A spraying drone stands on two level runners, one on each side. Measured from a runner's middle, its two legs hold it at 114 mm fore and aft. Each leg ends in a fitting 34 mm long, bored 20.25 mm, with a 3 mm bolt across the runner. The aircraft's body is about 590 mm long and should not tip on rough ground. A foam sleeve, bored 19 mm and 146 mm long, is pushed over each end. In a hard landing one end of one runner takes 280 N upward at its tip and must not stay bent. Mud, wet crops and chemicals are usual. 4,000 a year are wanted, cheap enough to replace.

A straight piece of drawn tube is the cheapest runner there is, and a dealer can swap it. The fittings set 20 mm outside, and a length of 586 mm gives the stance of the body above.

That leaves 162 mm free beyond each fitting. At 280 N the bending is 45 N m, and a 1.5 mm wall has a section modulus of 375 mm³, so the stress is 121 MPa. 6061-T6 yields at about twice that.

The two bolt holes are 3.4 mm and go straight across at ±114 mm. They lie inside the fittings and near the neutral line of an upward load, so they cost little strength. Both ends are chamfered 0.5 mm inside and out, or the saw's edge would tear the tight foam sleeves as they go on. Anodising keeps the chemicals off.

CAD program (build123d, mm):

```python
"""Skid."""

import math
from build123d import *

SIDES = (1, -1)
CLEAR = {3: 3.4, 4: 4.5, 5: 5.5, 6: 6.6}  # ISO 273 clearance holes
LEG_Y = 114
TUBE_D = 20
TUBE_WALL = 1.5
SKID_LENGTH = 586
SKID_CHAMFER = 0.5


def slope(angle):
    return math.tan(math.radians(angle))


def rect(x0, x1, y0, y1):
    return [(x0, y0), (x1, y0), (x1, y1), (x0, y1)]


def post(at, d, z0, z1, draft=0, on=Plane.XY):
    """A round boss or hole of diameter d at z0, narrowing by the draft toward z1."""
    base, length = Plane(on.from_local_coords((*at, z0)), x_dir=on.x_dir, z_dir=on.z_dir * (z1 - z0)), abs(z1 - z0)
    return Solid.make_cone(d / 2, d / 2 - length * slope(draft), length, base) if draft else Solid.make_cylinder(d / 2, length, base)


def turned(profile, on=Plane.XY):
    """The profile (radius, z) revolved about the plane's z."""
    face = Face(Wire.make_polygon([on.from_local_coords((r, 0, z)) for r, z in profile]))
    return Solid.revolve(face, 360, Axis(on.origin, on.z_dir))


ALONG_X = Plane.YZ  # sketch (y, z), drawn along +x
ALONG_Y = Plane.XZ  # sketch (x, z), drawn along -y


def cut(*shapes):
    add(list(shapes), mode=Mode.SUBTRACT)


with BuildPart() as skid:
    add(turned(rect(TUBE_D / 2 - TUBE_WALL, TUBE_D / 2, -SKID_LENGTH / 2, SKID_LENGTH / 2), ALONG_Y))
    chamfer(skid.edges().filter_by(GeomType.CIRCLE), SKID_CHAMFER)
    cut(*[post((s * LEG_Y, 0), CLEAR[3], -20, 20, on=ALONG_X) for s in SIDES])

result = skid.part
```
